We need the middle body of a servo motor, 3,000 a year. It holds the stator, joins the two end shields and sheds heat: about 380 W is lost inside at full load, part of which leaves through the front shield.

Datum: front joint face, on the shaft axis. The rear joint face is 173 mm behind. Each shield enters with a register 123.91 mm across and 8 mm long, sealed by an O-ring, and brings four M6 screws on a 152 mm circle, on the diagonals, reaching 10 mm in.

The stator stack is steel, 120.2 mm across, and lies from 41 to 131 mm. Its end windings are 113 mm across. It must not turn under 34 Nm with everything at 110 °C. It goes in from the front.

A rating plate, 79 mm along the axis by 60, lies on one side, centred at 47 mm and 71 mm out; its M2 holes are 73 x 52 apart. Stay within 160 mm square. Spray and dust outside.

The section is the same from end to end, so I extrude it in 6063 and saw it. A casting would need draft on fins and bore.

The tube is 136 mm outside and bored 120 for the stack, which leaves an 8 mm wall and 0.2 mm of shrink. Cold, the hoop stress is at most 0.2/120 × 70,000 = 117 MPa, below yield for T6. At 110 °C aluminium has outgrown steel by about 0.12 mm, and the remaining 0.08 still holds far more than 34 Nm. Behind 131 mm the bore drops to 118, a shoulder that stops the stack and clears the windings.

Both ends are bored 124 mm, 9 deep, so the registers never bottom. A rail 13 mm wide in each corner takes the M6 threads, 14 deep. Six fins a side fill the square between the rails. On one side two fins are widened into lands, because the plate's screws would otherwise fall between fins. It is painted, with the joints masked.

The model, in FreeCAD:

```python
"""Housing."""

from math import cos, radians, sin, tan
import FreeCAD as App
import Part
from FreeCAD import Vector

FRAME, CORNER_D = 142, 169
LEAD_IN = 0.5
TIE_PCD = 152
TIE_D = 6
REGISTER_D = 124
REGISTER_L = 8
FLANGE_T = 10
NECK_L = 42
PLATE_T = 10
HOUSING_L, TUBE_D, RAIL_W = 173, 136, 13
FINS = [(18.5, 4), (32, 2.8), (44.5, 2.8)]  # distance from the middle, thickness
FIN_R = 0.8
LAND_FROM = 23  # the middle fins are widened to here under the rating plate
HOUSING_BORE, TIE_THREAD, TIE_DRILLED = 118, 14, 18
LABEL_AT = 47
LABEL_PITCH = (73, 52)
Z_PLATE = -FLANGE_T - NECK_L
Z_HOUSING = Z_PLATE - PLATE_T
STATOR_D = 120
STACK_L = 90
Z_STACK = -103
TAP_DRILL = {2: 1.6, 2.5: 2.05, 3: 2.5, 4: 3.3, 5: 4.2, 6: 5, 8: 6.8}
BLIND = {2: (5.5, 6.5), 2.5: (6, 7.2), 3: (7.5, 9.5), 4: (8.5, 11), 5: (12, 15)}  # thread and drilled depth of blind holes
Z_AXIS = Vector(0, 0, 1)


def polar(radius, angle):
    return radius * cos(radians(angle)), radius * sin(radians(angle))


def ring_of(pcd, count=4, start=45):
    return [polar(pcd / 2, start + k * 360 / count) for k in range(count)]


def lean(height, angle):
    return height * tan(radians(angle))


def turned(points):
    """A solid of revolution about z from its half section: (r, z)."""
    section = Part.makePolygon([Vector(r, 0, z) for r, z in points + points[:1]])
    return Part.Face(section).revolve(Vector(0, 0, 0), Z_AXIS, 360)


def tapped(d, thread, drilled):
    """The room of a blind tapped hole from z = 0 down, with the drill's point."""
    core = TAP_DRILL[d] / 2
    return turned([(0, 0), (d / 2, 0), (d / 2, -thread), (core, -thread), (core, -drilled), (0, -drilled - lean(core, 20))])


def bar(length, width, x=0, y=0):
    """A bar as long as the housing, centred on (x, y)."""
    return Part.makeBox(length, width, HOUSING_L, Vector(x - length / 2, y - width / 2, -HOUSING_L))


def housing_extrusion():
    """The extrusion: a tube with six fins a side and a screw rail in each corner."""
    base = Vector(0, 0, -HOUSING_L)
    # The seam of the tube lies inside a rail
    tube = Part.makeCylinder(TUBE_D / 2, HOUSING_L, base).rotated(Vector(0, 0, 0), Z_AXIS, 45)
    corners = Part.makeCylinder(CORNER_D / 2, HOUSING_L, base)
    bars = []
    for turn in (45, -45):
        rail = bar(CORNER_D + 2, RAIL_W).rotated(Vector(0, 0, 0), Z_AXIS, turn)
        bars.append(rail.common(corners))
    for at, thickness in FINS:
        for side in (at, -at):
            bars.append(bar(FRAME, thickness, y=side))
            bars.append(bar(thickness, FRAME, x=side))
    land = FINS[1][0] - LAND_FROM
    for y in (LAND_FROM + land / 2, -LAND_FROM - land / 2):
        bars.append(bar(FRAME / 2, land, FRAME / 4, y))
    solid = tube.multiFuse(bars).removeSplitter().Solids[0]
    return solid.makeFillet(FIN_R, [e for e in solid.Edges if e.BoundBox.ZLength > HOUSING_L / 2])


STACK_SEAT = Z_STACK - STACK_L - Z_HOUSING
LABEL_HOLES = [(s * LABEL_PITCH[0] / 2, t * LABEL_PITCH[1] / 2) for s in (-1, 1) for t in (-1, 1)]
LABEL_FACE = App.Placement(Vector(FRAME / 2, 0, -LABEL_AT), App.Rotation(Vector(0, 1, 0), 90))

register, depth = REGISTER_D / 2, REGISTER_L + 1
housing = housing_extrusion()
# Registers at both ends, and the stator's seat with its shoulder
housing = housing.cut(turned([
    (0, 0), (register + LEAD_IN, 0), (register, -2 * LEAD_IN), (register, -depth), (STATOR_D / 2 + LEAD_IN, -depth), (STATOR_D / 2, -depth - LEAD_IN),
    (STATOR_D / 2, STACK_SEAT), (HOUSING_BORE / 2, STACK_SEAT), (HOUSING_BORE / 2, depth - HOUSING_L), (register, depth - HOUSING_L),
    (register, 2 * LEAD_IN - HOUSING_L), (register + LEAD_IN, -HOUSING_L), (0, -HOUSING_L)]))

holes = []
tie_hole = tapped(TIE_D, TIE_THREAD, TIE_DRILLED)
for end in (App.Placement(), App.Placement(Vector(0, 0, -HOUSING_L), App.Rotation(Vector(1, 0, 0), 180))):
    for x, y in ring_of(TIE_PCD):
        place = end * App.Placement(Vector(x, y, 0), App.Rotation())
        holes.append(tie_hole.transformed(place.toMatrix()))
label_hole = tapped(2, *BLIND[2])
for x, y in LABEL_HOLES:
    place = LABEL_FACE * App.Placement(Vector(x, y, 0), App.Rotation())
    holes.append(label_hole.transformed(place.toMatrix()))
housing = housing.cut(holes)

result = housing
Part.show(result)
```
